The sprung bumper round the front half of a robot vacuum needs a piece beneath it that keeps it from lifting off the chassis. Radii are from the body's centre, heights from the floor, in mm.

- The bumper ends at height 19.4 in eight bosses, 5 across with 1.75 bores, at radius 157.5 and ±8.9, ±34.1, ±62.1 and ±88.7° from straight ahead. Its wall begins at radius 161.9.
- The chassis ledge above reaches out to radius 154.5, with its underside at 19.7. It steps down at radius 144.5.
- The bumper moves 4 back, or 2.5 aside and 2.5 back.
- Three floor sensors, 30 x 7.4, look down at radius 149.5, at 0 and ±77.7°. Their middle 24 mm stays uncovered throughout.
- A brush hub 23 across turns 107.5 to the right and 87 ahead; keep 2 clear.
- Someone may lift the 3 kg robot by its bumper.
- 100,000 a year.

The piece has to reach under the ledge, slide there and leave the sensors open. A flat half ring does this, moulded in ABS without slides. It is 2.3 mm thick and runs from radius 152 to 161.7, so it overlaps the ledge by 2.5 mm with 0.3 mm of play. Pushed back 4 mm, it still clears the step by 3.5 mm.

Moved 2.5 mm aside, though, the strip slides out by as much on the far flank. If its end behind the sensor there also started at radius 152, it would have no overlap left, and a bumper pulled up by that flank could come off the ledge. So the two ends behind the side notches start at radius 150. That keeps 2 mm of overlap, and on the flank that is pressed in they still clear the step by over 2.5 mm.

Notches open it over the sensors: 32 mm wide in front, and 36 mm at the sides. The side notches reach 4 mm further ahead, because there the strip slides along the window. The front notch leaves only about 2.7 mm of width at its ends, so a screw sits close by on each side.

A round cut of 34 mm clears the brush hub. Eight counterbores, 1.3 mm deep, take most of each screw head and leave 1 mm of strip under it. Lifting puts 30 N / 8, about 4 N, on each screw only if they share evenly and nothing pries. Held at one flank, one screw may take it all. With the bumper pulled 2.5 mm out there, the ledge's edge bears 5.5 mm inside the screw, and the strip pivots on the boss's edge 2.5 mm outside it: 30 N x 8 / 2.5, about 96 N. The 1 mm of ABS under a 4 mm head shears at about 250 N (12.6 mm² x 20 MPa), so it holds.

The model, in build123d:

```python
"""Bumper strip."""

import math
from functools import cache
from build123d import *

DRAFT = 0.6  # degrees
SMALL_CLEAR = 2.4
SIDES = (1, -1)  # left, right
BUMPER_TRAVEL = 4
BUMPER_PLAN = [(-190, 14), (-140, -6), (140, -6), (190, 14), (190, -190), (-190, -190)]
STRIP_R, STRIP_Z = (152, 161.7), (17.1, 19.4)
STRIP_END_R = 150  # the ends behind the side notches stay under the ledge when the bumper moves aside
STRIP_SCREW_R, STRIP_ANGLES = 157.5, [s * a for a in (8.9, 34.1, 62.1, 88.7) for s in SIDES]
CLIFF_R = 149.5
CLIFF_ANGLES = (0, 77.7, -77.7)
BRUSH_AT = (-107.5, -87)


def outline(points, grow=0.0, z=0.0):
    """A closed wire through corners (x, y) or (x, y, radius), moved outward by grow."""
    corners = [Vector(p[0], p[1], z) for p in points]
    count = len(corners)
    hand = math.copysign(1, sum(corners[k - 1].cross(corners[k]).Z for k in range(count)))
    arcs = []
    for k, corner in enumerate(corners):
        come, go = (corner - corners[k - 1]).normalized(), (corners[(k + 1) % count] - corner).normalized()
        tip = corner + (come + go).cross(Vector(0, 0, hand)) * (grow / (1 + come.dot(go)))
        radius = points[k][2] + grow * math.copysign(1, hand * come.cross(go).Z) if len(points[k]) > 2 else 0
        half = math.acos(come.dot(go)) / 2
        reach = radius * math.tan(half)
        arcs.append((tip - come * reach, tip + (go - come).normalized() * (radius / math.cos(half) - radius), tip + go * reach))
    edges = []
    for k, (start, middle, end) in enumerate(arcs):
        if (end - start).length > 1e-6:
            edges.append(Edge.make_three_point_arc(start, middle, end))
        edges.append(Edge.make_line(end, arcs[(k + 1) % count][0]))
    return Wire(edges)


def prism(points, z0, z1, draft=DRAFT, grow=0.0):
    """The outline at z0, narrowing toward z1 by the draft."""
    solid = Solid.extrude(Face(outline(points, grow, z0)), (0, 0, z1 - z0))
    walls = [face for face in solid.faces() if abs(face.normal_at().Z) < 0.5]
    return solid.draft(walls, Plane((0, 0, z0), z_dir=(0, 0, z1 - z0)), draft) if draft else solid


def rod(start, end, d, draft=0.0):
    """A round pin or hole of diameter d at its start."""
    way = Vector(end) - Vector(start)
    plane = Plane(origin=start, z_dir=way)
    if not draft:
        return Solid.make_cylinder(d / 2, way.length, plane)
    return Solid.make_cone(d / 2, d / 2 - way.length * math.tan(math.radians(draft)), way.length, plane)


def post(at, d, z0, z1, draft=DRAFT):
    return rod((*at, z0), (*at, z1), d, draft)


def bore(at, d, z0, z1):
    return post(at, d, z0, z1, 0)


def turned(points, at=(0, 0)):
    """A solid of revolution about z from corners (r, z)."""
    section = Face(outline(points)).transform_shape(Plane.YZ.reverse_transform)
    return Solid.revolve(section, 360, Axis.Z).translate((*at, 0))


def span(x0, x1, y0, y1, r=0):
    return [(x, y, r) if r else (x, y) for x, y in ((x0, y0), (x1, y0), (x1, y1), (x0, y1))]


def rim(angle, r):
    """The point at radius r, so many degrees to the left of straight ahead."""
    return r * math.sin(math.radians(angle)), -r * math.cos(math.radians(angle))


def moved(at, by):
    return at[0] + by[0], at[1] + by[1]


def cliff_place(angle):
    return Rot(0, 0, angle) * Pos(0, -CLIFF_R, 0)


@cache
def make_bumper_strip():
    z0, z1 = STRIP_Z
    with BuildPart() as strip:
        add(turned(span(*STRIP_R, z0, z1)))
        add([turned(span(STRIP_END_R, STRIP_R[0] + 1, z0, z1)) & prism(span(s * 140, s * 170, -30, 10), z0, z1, 0) for s in SIDES])  # the wider ends, from within the side notches
        add(prism(BUMPER_PLAN, z0, z1, 0), mode=Mode.INTERSECT)
        for angle in CLIFF_ANGLES:  # the side notches leave room ahead for the bumper's travel
            x0, x1 = -16 - BUMPER_TRAVEL * (angle > 0), 16 + BUMPER_TRAVEL * (angle < 0)
            add(cliff_place(angle) * prism(span(x0, x1, -9 if not angle else -7.8, 8, 3), z0, z1, 0), mode=Mode.SUBTRACT)
        add(bore(moved(BRUSH_AT, (0, -1.5)), 34, z0, z1), mode=Mode.SUBTRACT)
        with Locations(*[Location((*rim(a, STRIP_SCREW_R), z0), (180, 0, 0)) for a in STRIP_ANGLES]):
            CounterBoreHole(SMALL_CLEAR / 2, 2.3, 1.3, z1 - z0)
    return strip.part


result = make_bumper_strip()
```
